- A car-charging plug grips each large pin with a slit copper socket. This part presses the socket's four fingers onto the pin, so that up to 48 A passes without overheating.
- Force: 5 N on each finger, and still 3 N if there is 0.1 mm of play between bore and pin.
- Seat: a groove round the fingers, 5.3 mm across at its bottom, 1.1 wide and 0.15 deep, 3 mm behind their front end. The fingers are 5.6 mm outside, with slits of 0.5 mm between them.
- It goes on over the front end, which has a 0.2 mm chamfer.
- Round it is a plastic bore of 6.6 mm, which it mustn't touch.
- Damp outdoor air, and warmth from the contact.
- Three in each plug, 12,000 a year.

Copper fingers relax when they are warm for years, so the force should come from steel. An open ring of round wire does this in the least room, and it can be cut from a close-wound coil.

The wire is 0.5 mm. On the 5.3 mm seat the ring is 6.3 across, which leaves 0.15 mm all round in the bore. Wire of 0.7 would touch.

The ring wraps 320 degrees. Its 40 degree gap lets it open over the fingers' end. A ring of even wire presses with its two ends and opposite the gap, so it is fitted with the gap over a slit: each end then bears on a finger of its own, and the far side on the other two. With the gap over the middle of a finger, the two fingers beside that one would get almost no force. The turn rises by 0.44 mm and takes 0.94 of the groove's 1.1.

It is coiled tighter than its seat, to about 4.9 mm inside. Opened onto the seat, the wire is stressed to 190,000 × 0.25 × (1/2.714 − 1/2.90) = 1,120 MPa. That calls for spring-hard wire, and stainless 301 also stands the damp. Forced over the open fingers, 5.6 mm across, it would reach 190,000 × 0.25 × (1/2.714 − 1/3.05) = 1,930 MPa, near the wire's strength, and could stay stretched. So it goes on with no pin in the socket and the fingers pinched in by 0.15 mm each, to the seat's 5.3 mm, for which their slits leave room. The force on the fingers is to be measured, also with the gap over a finger, since only friction keeps the ring from turning.

CAD program (CadQuery, mm):

```python
"""Power spring ring, drawn as it sits in its groove. It is coiled to 4.9 inside and cut 342 degrees long."""

import cadquery as cq

CONTACTS = {
    "power": dict(groove=5.3, wire=0.5),
    "earth": dict(groove=5.3, wire=0.5),
    "signal": dict(groove=2.9, wire=0.3),
}
RING_WRAP = 320
kind = "power"

c = CONTACTS[kind]
rise = c["wire"] * RING_WRAP / 360
turn = cq.Wire.makeHelix(c["wire"], rise, (c["groove"] + c["wire"]) / 2, cq.Vector(0, 0, -rise / 2))
ring = (
    cq.Workplane(cq.Plane(origin=turn.positionAt(0), xDir=(1, 0, 0), normal=turn.tangentAt(0)))
    .circle(c["wire"] / 2)
    .sweep(turn, isFrenet=True)
)

result = ring
```
